This part takes 100 A from a fuse blade to a cable terminal and grips the blade. Quantity: 200,000 a year. Datum: X from the fuse's middle, Y from the blade's middle plane, Z from the seat on the base.

- Blade: 6 mm thick, Z 13 to 28, reaching X 39; it plugs in from above. Grip it from X 28 outward, with about 95 N a side.
- Link screw heads reach X 26.8 and pass close by on the way in.
- Base post between your sides: 4.5 mm wide, X 27.6 to 31.4, up to Z 13.
- A steel ring spring gives about 65 N of the grip through coned 2.5 mm wire ends, at X 33, Z 24.5.
- M8 bolt with a straight knurl, 8.8 mm over its crests, at X 50; M4 screw from below at X 36.5.
- Base pockets 4.2 mm across, outer half square, 1.4 mm deep, at X 37.5, Y ±6.2, to resist 10 N m.

Stay within X 60 and 29 mm width.

Current and cost both point to one piece of copper without joints. I stamp a forked blank from 1.9 mm half-hard strip. The 20 mm tail carries 2.6 A/mm² and the two 7.5 mm legs 3.5 A/mm².

The legs bend up and twist a quarter turn, so that their flat sides face the blade. The twist is 13 mm long and its outer edge is trimmed, so that edge stretches by under 20%; over 8 mm it would stretch by more than a third. The slit between the legs is 5 mm wide and clears the post's sides by 0.25 mm. Its end is square, with corner radii of 1.4 mm, so it clears the post's corners by 0.25 mm too. A round end of the same length would touch them: they would lie 2.504 mm from the centre of its 2.5 mm radius, and the contact could jam on the post. The slit still needs a trial fit.

The leaves are 8 mm wide and lean in 3°, to about 5.5 mm apart, so they press before the ring adds its share. They flare 20° at the top, and a cut inner corner guides the link past its screw heads. Holes of 2.1 mm centre the ring's coned ends.

Two half-sheared pegs, 1.1 mm long, fit the base pockets. The bolt hole is 8.4 mm, so the knurl bites.

The model, in CadQuery:

```python
"""Contact. The leaves are drawn as formed, pressing into the blade. Origin: underside of the tail, in the middle plane of the legs."""

import math

import cadquery as cq

SEAT_Z = 22
SCREW_X = 36.5
SCREW_D = 4
SHEET, BEND_R = 1.9, 1.9
OVER_TAILS, TAIL_W, SLIT, SLIT_R = 118, 20, 5, 1.4
DIMPLE_X, DIMPLE_PITCH, DIMPLE_D, DIMPLE_H = 37.5, 12.4, 4, 1.1
PUNCH_R = 0.9  # least corner radius of the stamped outlines
CLIP_GAP, LEAF_W = 56, 8  # NH00 base clips
TWIST_Z, TWIST_H, TWIST_BOW = 31, 13, 0.8  # a long twist keeps the legs' outer edges from tearing
LEAN = 3  # degrees that the free leaves lean in: about 5.5 apart, and under 5 with their ring (NH00 base)
FLARE_Z, FLARE_R, FLARE_ANGLE, FLARE_L = 48, 4, 20, 3.5
LEAD_W, LEAD_H = 1.8, 3  # this corner leads the link in lengthwise, past its lower screw
STUD_PITCH = 100
STUD_HOLE = 8.4
RING_OFFSET = 3
TIP_Z = 46.5
TIP_HOLE = 2.1
BLADE_T = 6
BLADE_Z = 35
LEAF_Z = TWIST_Z + TWIST_H
JAW_Y = BLADE_T / 2
LEAF_Y = JAW_Y + SHEET / 2
LEG_Y = TAIL_W / 2 - LEAF_W
LEG_X = CLIP_GAP / 2 + LEAF_Y - LEG_Y  # each leg is twisted about the upright at LEG_X, LEAF_Y


def symmetric(*half):
    return [*half, *[(-x, y) for x, y in reversed(half)]]


def polar(start, length, angle):
    """The point at this distance and angle from the start"""
    a = math.radians(angle)
    return start[0] + length * math.cos(a), start[1] + length * math.sin(a)


def dimple_pegs(diameter):
    """The pegs under the dimples of the contact at +x. Their outer side is square"""
    rows = (-DIMPLE_PITCH / 2, DIMPLE_PITCH / 2)
    return (
        cq.Sketch()
        .push([(DIMPLE_X, y) for y in rows])
        .circle(diameter / 2)
        .reset()
        .push([(DIMPLE_X + diameter / 4, y) for y in rows])
        .rect(diameter / 2, diameter)
        .reset()
        .clean()
    )


tail_l, twist_z = OVER_TAILS / 2 - LEG_X, TWIST_Z - SEAT_Z
leaf_z = LEAF_Z - SEAT_Z

# half the tail, and one leg
contact = (
    cq.Workplane("XZ")
    .moveTo(tail_l, 0)
    .lineTo(SHEET / 2 + BEND_R, 0)
    .radiusArc((-SHEET / 2, SHEET + BEND_R), BEND_R + SHEET)
    .lineTo(-SHEET / 2, twist_z)
    .lineTo(SHEET / 2, twist_z)
    .lineTo(SHEET / 2, SHEET + BEND_R)
    .radiusArc((SHEET / 2 + BEND_R, SHEET), -BEND_R)
    .lineTo(tail_l, SHEET)
    .close()
    .extrude(-TAIL_W / 2)
    .edges(">X")
    .edges(">Y")
    .fillet(PUNCH_R)
    .cut(cq.Workplane("XY").box(SHEET, 2 * LEG_Y, twist_z, centered=(True, True, False)))
)
twist = (
    cq.Workplane("XY", origin=(0, LEAF_Y, twist_z))
    .moveTo(0, LEG_Y + LEAF_W / 2 - LEAF_Y)
    .rect(SHEET, LEAF_W)
    .twistExtrude(TWIST_H, -90)
)
contact = contact.union(twist)

# the twisted edge is trimmed from the end and from the side
for plane, low, high in (("YZ", TAIL_W / 2, LEAF_Y + SHEET / 2), ("XZ", SHEET / 2, TAIL_W / 2 - LEAF_Y)):
    contact = contact.cut(
        cq.Workplane(plane)
        .moveTo(high, leaf_z)
        .sagittaArc((low, twist_z), TWIST_BOW)
        .lineTo(TAIL_W, twist_z)
        .lineTo(TAIL_W, leaf_z)
        .close()
        .extrude(TAIL_W, both=True)
    )

# the slit between the legs ends square, to clear the corners of the base's post
contact = contact.cut(
    cq.Workplane("XY", origin=(SHEET / 2 + BEND_R - TAIL_W / 2, 0, 0))
    .box(TAIL_W, SLIT, 2 * twist_z)
    .edges("|Z")
    .fillet(SLIT_R)
)

# room for a square NH00 blade, down to the rest
contact = contact.cut(
    cq.Workplane("YZ")
    .polyline(symmetric((SLIT / 2, twist_z), (JAW_Y, BLADE_Z - SEAT_Z), (JAW_Y, leaf_z)))
    .close()
    .extrude(TAIL_W, both=True)
)

# leaf and flare
root = (JAW_Y - FLARE_R, leaf_z)  # centres of the two bends
face_end = polar(polar(root, FLARE_R, LEAN), FLARE_Z - LEAF_Z, 90 + LEAN)
knee = polar(face_end, FLARE_R + SHEET, LEAN)
leaf = (
    cq.Workplane("YZ", origin=(CLIP_GAP / 2 - LEG_X, 0, 0))
    .moveTo(JAW_Y, leaf_z)
    .radiusArc(polar(root, FLARE_R, LEAN), -FLARE_R)
    .lineTo(*face_end)
    .radiusArc(polar(knee, FLARE_R + SHEET, 180 - FLARE_ANGLE), FLARE_R + SHEET)
    .polarLine(FLARE_L, 90 - FLARE_ANGLE)
    .polarLine(SHEET, -FLARE_ANGLE)
    .lineTo(*polar(knee, FLARE_R, 180 - FLARE_ANGLE))
    .radiusArc(polar(knee, FLARE_R, 180 + LEAN), -FLARE_R)
    .lineTo(*polar(root, FLARE_R + SHEET, LEAN))
    .radiusArc((JAW_Y + SHEET, leaf_z), FLARE_R + SHEET)
    .close()
    .extrude(LEAF_W)
)
contact = contact.union(leaf)

lead_x, top_z = CLIP_GAP / 2 - LEG_X, contact.vertices(">Z").val().Z
contact = contact.cut(
    cq.Workplane("XZ")
    .polyline([(lead_x, top_z), (lead_x, top_z - LEAD_H), (lead_x + LEAD_W, top_z)])
    .close()
    .extrude(TAIL_W, both=True)
)
contact = contact.cut(
    cq.Workplane("XZ")
    .moveTo(RING_OFFSET, TIP_Z - SEAT_Z)
    .circle(TIP_HOLE / 2)
    .extrude(TAIL_W, both=True)
)
contact = contact.mirror("XZ", union=True)

# the dimples are half-sheared, and their pegs take the terminal's torque
contact = contact.cut(
    cq.Workplane("XY", origin=(DIMPLE_X - LEG_X, 0, SHEET))
    .rarray(1, DIMPLE_PITCH, 1, 2)
    .circle(DIMPLE_D / 2)
    .extrude(-DIMPLE_H)
)
contact = contact.union(
    cq.Workplane("XY", origin=(-LEG_X, 0, 0)).placeSketch(dimple_pegs(DIMPLE_D)).extrude(-DIMPLE_H)
)
for x, diameter in ((STUD_PITCH / 2, STUD_HOLE), (SCREW_X, SCREW_D)):
    contact = contact.cut(cq.Workplane("XY").moveTo(x - LEG_X, 0).circle(diameter / 2).extrude(SHEET))

result = contact
```
